Inside a kiosk's head a radial blower clears the air before a child's face. We need the part that leads air to it and away from it.

Datum: centre of the blower's inlet face, z toward the child. The blower is 50 x 50 x 15 mm and stands with its back on the head's rear wall, which is 3 mm thick. Its inlet is 31 mm across. Its outlet is 20 mm wide, in the side at x -25, centred at y 15. The stream must leave through slots in the rear wall, centred at x -44, y 15, over 34 x 16 mm. Screws from behind pass wall and blower at (-20, -20) and (20, 20).

Air arrives through a panel at z 119.6, tilted 1°, with a foam ring 27 x 39 x 3 mm on it. On the way is a plate with a 37 mm hole, at z 95 to 97.

65 L/min; 1,000 a year.

Both air paths go into one ABS moulding, so the same two screws hold duct and blower. The intake is a straight cone with 1.6 mm walls, 39 mm across at the blower and 32 mm at its mouth. It draws off a long core, and passes the plate's 37 mm hole with more than 1 mm all round. At the mouth, 65 L/min moves at about 1.7 m/s.

The length is 117.5 mm. That leaves 2.1 mm for the 3 mm foam, a squeeze of about 30%. The end is cut at 1° so that it bears evenly.

A 52 mm square flange covers the blower's face. Beside it a cowl, 40 mm long and 20 mm wide, closes over the outlet and opens only to the rear, which turns the stream into the slots. Two bosses take tapping screws 25 mm long, with 7 mm of grip.

The part in CadQuery (millimetres):

```python
"""Duct."""

from math import radians, tan
import cadquery as cq

DRAFT = 1
ROOT_R = 0.6
PILOT = {2.2: 1.7, 2.9: 2.3}  # tapping screws in ABS
HEAD_DRAFT = 1
FAN_SIZE = 50
FAN_T = 15
FAN_HOLES = [(-20, -20), (20, 20)]
OUTLET_W = 20
OUTLET_Y, COWL_L, COWL_R = (FAN_SIZE - OUTLET_W) / 2, 40, 1  # a cowl on the duct turns the blower's stream out through the back of the head
DUCT_L, DUCT_MOUTH, DUCT_ROOT, DUCT_WALL = 117.5, 32, 39, 1.6


def slope(degrees):
    return tan(radians(degrees))


def posts(points, d, root, tip):
    """Drafted round bosses along z, d across at their tip."""
    height = tip - root
    post = cq.Solid.makeCone(d / 2 + height * slope(DRAFT), d / 2, height)
    return cq.Workplane(origin=(0, 0, root)).pushPoints(points).eachpoint(lambda loc: post.moved(loc), True)


def pilots(points, thread, depth):
    """Cored holes for tapping screws that enter at the points and run along z."""
    mouth = PILOT[thread] / 2 + 0.05
    pilot = cq.Solid.makeCone(mouth, mouth - depth * slope(0.6), depth)
    return cq.Workplane().pushPoints(points).eachpoint(lambda loc: pilot.moved(loc), True)


def rib(at, length, width, root, tip):
    """A drafted rib along z, length by width at its tip."""
    grow = 2 * abs(tip - root) * slope(DRAFT)
    return (
        cq.Workplane(origin=(*at, root))
        .rect(length + grow, width + grow)
        .workplane(offset=tip - root)
        .rect(length, width)
        .loft(ruled=True)
    )


DUCT_END = cq.Plane(origin=(0, 0, DUCT_L), xDir=(1, 0, 0), normal=(0, -slope(HEAD_DRAFT), 1))  # its mouth lies flat on the seal

flange, outlet = 2.5, (-FAN_SIZE / 2 - 0.2, OUTLET_Y)

cowl = rib(outlet, 2 * COWL_L, OUTLET_W, 0, -FAN_T).edges("not #Z").fillet(COWL_R + DUCT_WALL)
cowl_roof = (
    cowl.faces(">Z").wires().toPending()
    .extrude(flange, combine=False)
    .edges(">Z").fillet(2 * COWL_R)
)
room = (
    rib(outlet, 2 * (COWL_L - DUCT_WALL), OUTLET_W - 2 * DUCT_WALL, -FAN_T, 0)
    .edges("not <Z").fillet(COWL_R)
)
blower_side = (
    cq.Workplane(cq.Plane(origin=(*outlet, 0), xDir=(0, 1, 0), normal=(1, 0, -slope(DRAFT))))
    .rect(100, 100)
    .extrude(2 * COWL_L)
)
plate = cq.Workplane().rect(FAN_SIZE + 2, FAN_SIZE + 2).extrude(flange).edges("|Z").fillet(4)

duct = (
    cowl.cut(room)
    .cut(blower_side)
    .union(cowl_roof)
    .union(plate)
    .union(cq.Workplane(obj=cq.Solid.makeCone(DUCT_ROOT / 2, DUCT_MOUTH / 2, DUCT_L + 1)))
    .union(posts(FAN_HOLES, 7.4, flange, 9))
)
# the roots of the duct and the posts on the flange
duct = (
    duct.edges("%CIRCLE")
    .filter(lambda e: e.IsClosed() and abs(e.Center().z - flange) < 0.01)
    .fillet(ROOT_R)
)
duct = (
    duct.cut(cq.Workplane(obj=cq.Solid.makeCone(DUCT_ROOT / 2 - DUCT_WALL, DUCT_MOUTH / 2 - DUCT_WALL, DUCT_L + 1)))
    .cut(cq.Workplane(DUCT_END).rect(2 * DUCT_ROOT, 2 * DUCT_ROOT).extrude(10))
    .cut(pilots(FAN_HOLES, 2.9, 7.5))
)

result = duct
```
